A steel band, 20 mm wide and 0.6 thick, clamps a dust bag to a round collar; its outside radius is 152.9 mm. A lever on one end of the band pulls a wire loop. You design what the loop hooks into, on the other end.

The loop is of 2.5 mm wire. Its crossbar is straight for 12 mm in the middle, and its legs leave 19.5 mm between them. With the lever shut, the crossbar's axis should lie 6.25 mm above the band, and the pull runs towards the lever, dipping 11 degrees towards the band. Allow 100 N.

Bags differ in thickness, so the user must be able to hook the loop up to 14 mm nearer or farther, by hand. It mustn't jump out while the lever is being closed. Two clamps per machine make 8,000 a year. Damp air is possible.

Hooking at several places means a row of notches. I fold a small channel from 1 mm DC01 steel, 10 mm wide and 10 high, with the same comb in both walls. The crossbar then bears on two points, both on its straight part. The channel is stamped, spot-welded to the band by its base, and zinc plated.

There are five notches at a pitch of 7 mm. The loop normally lies in the middle one, which leaves two steps, or 14 mm, each way.

The notches slant at 45 degrees, open away from the lever. The pull therefore draws the wire down to the bottom of its notch, and the user lifts it out by pushing it back and up. Each notch is 2.8 mm wide for the 2.5 mm wire. The teeth between them are 2.1 mm thick, and their tips are rounded for fingers.

The model, in CadQuery:

```python
"""Clamp catch."""

import cadquery as cq

LATCH_T = 1
CATCH_W = 10
TEETH, TOOTH_PITCH, TOOTH_SLANT, CATCH_H = 5, 7, 45, 10  # the loop lies in the middle notch; the others suit thicker and thinner bags
LOOP_D = 2.5
LOOP_H = 6.25


def channel(x0, x1, width, height, t):
    outer = (
        cq.Workplane("XY")
        .box(x1 - x0, width, height, centered=(False, True, False))
        .edges("|X and <Z")
        .fillet(2 * t)
    )
    inner = (
        cq.Workplane("XY", origin=(0, 0, t))
        .box(x1 - x0, width - 2 * t, height, centered=(False, True, False))
        .edges("|X and <Z")
        .fillet(t)
    )
    return outer.cut(inner).translate((x0, 0, 0))


def catch():
    x0, x1, high = -3 * TOOTH_PITCH, 3.5 * TOOTH_PITCH, CATCH_H - 2 * LATCH_T
    body = channel(x0, x1, CATCH_W, CATCH_H, LATCH_T)
    notch = (
        cq.Workplane("XY")
        .box(2 * high, 2 * CATCH_W, LOOP_D + 0.3, centered=(False, True, True))
        .translate((-LOOP_D / 2, 0, 0))
        .rotate((0, 0, 0), (0, 1, 0), -TOOTH_SLANT)
        .translate((0, 0, LOOP_H))
    )  # the pull draws the loop down into its notch
    for i in range(TEETH):
        body = body.cut(notch.translate(((i - (TEETH - 1) / 2) * TOOTH_PITCH, 0, 0)))
    return body.edges("|Y").filter(lambda e: e.Center().z > 2 * LATCH_T).fillet(0.5)


result = catch()
```
